A cable carrier, 22 wide and 13 high, runs beside a slide, and its lower run needs something to lie in. Measure x in mm from the slide's rear end, where support must begin, and y from the carrier's middle.

Two hangers hold the piece from below. Their feet are 30 deep across y, with M3 threads at x 73 and 373, y ±6. The carrier's fixed bracket has M3 threads from below at x 221 and 234. Its two cables then go down at x 261 through a snap-in bush, made for an 18 mm hole in a wall 3 mm thick. From x 241.5 a cover as wide as the carrier runs to x 410, with M3 threads from below at x 301, 315 and 397; the first two screws also hold a connector panel underneath.

Carrier and cables weigh under 3 N. Nothing may stand up where the carrier lies. Make 50 a year.

The load is trifling, and the shape is the same all along, so this is a length of 6063 channel, sawn to 410 mm and drilled in a jig. Nothing is milled or bent.

The channel is 30 wide, as deep as the hangers' feet, with 3 mm walls. That leaves 24 inside, so the carrier has 1 mm on each side: it is guided but does not rub along its whole length. The sides are 19 high and stand 3 above the carrier's run.

The hangers' screws go in from above, under the carrier and the cover, so their four holes are countersunk. The bracket and the cover are screwed from below through plain 3.4 holes. One 18 mm hole takes the bush. The tray is anodised all over.

The model, in CadQuery:

```python
"""Tray."""

import cadquery as cq

CLEARANCE = {2: 2.4, 2.5: 2.9, 3: 3.4, 4: 4.5}  # ISO 273, medium
CONE_HEAD = {3: 6.72, 4: 8.96}  # ISO 10642 heads
CONE_SINK = 0.1  # a countersunk head lies so far under the face

TRAY_L = 410
TRAY_W = 30
TRAY_H = 19
TRAY_T = 3
TRAY_PORT, TRAY_PORT_D = 261, 18  # the cables leave through the floor; their plugs pass the bush
ANCHOR_SCREWS = (221, 234)
HOOD_END_SCREW = 397
HANGER_X = (73, 373)
FOOT_SCREWS = [(0, y) for y in (-6, 6)]
SENSOR_PANEL_AT = (325, -29)
SENSOR_PANEL_SCREWS = (10, 24)
HOOD_SCREWS = [SENSOR_PANEL_AT[0] - y for y in SENSOR_PANEL_SCREWS] + [HOOD_END_SCREW]

channel = (
    cq.Workplane("XY")
    .box(TRAY_L, TRAY_W, TRAY_H, centered=(False, True, False))
    .cut(
        cq.Workplane("XY", origin=(0, 0, TRAY_T))
        .box(TRAY_L, TRAY_W - 2 * TRAY_T, TRAY_H - TRAY_T, centered=(False, True, False))
    )
)

floor = cq.Workplane("XY", origin=(0, 0, TRAY_T))
tray = (
    channel
    # hangers
    .copyWorkplane(floor)
    .pushPoints([(at + x, y) for at in HANGER_X for x, y in FOOT_SCREWS])
    .cskHole(CLEARANCE[3], CONE_HEAD[3] + 2 * CONE_SINK, 90)
    # anchor and hood
    .copyWorkplane(floor)
    .pushPoints([(x, 0) for x in (*ANCHOR_SCREWS, *HOOD_SCREWS)])
    .hole(CLEARANCE[3])
    # port
    .copyWorkplane(floor)
    .pushPoints([(TRAY_PORT, 0)])
    .hole(TRAY_PORT_D)
)

result = tray
```
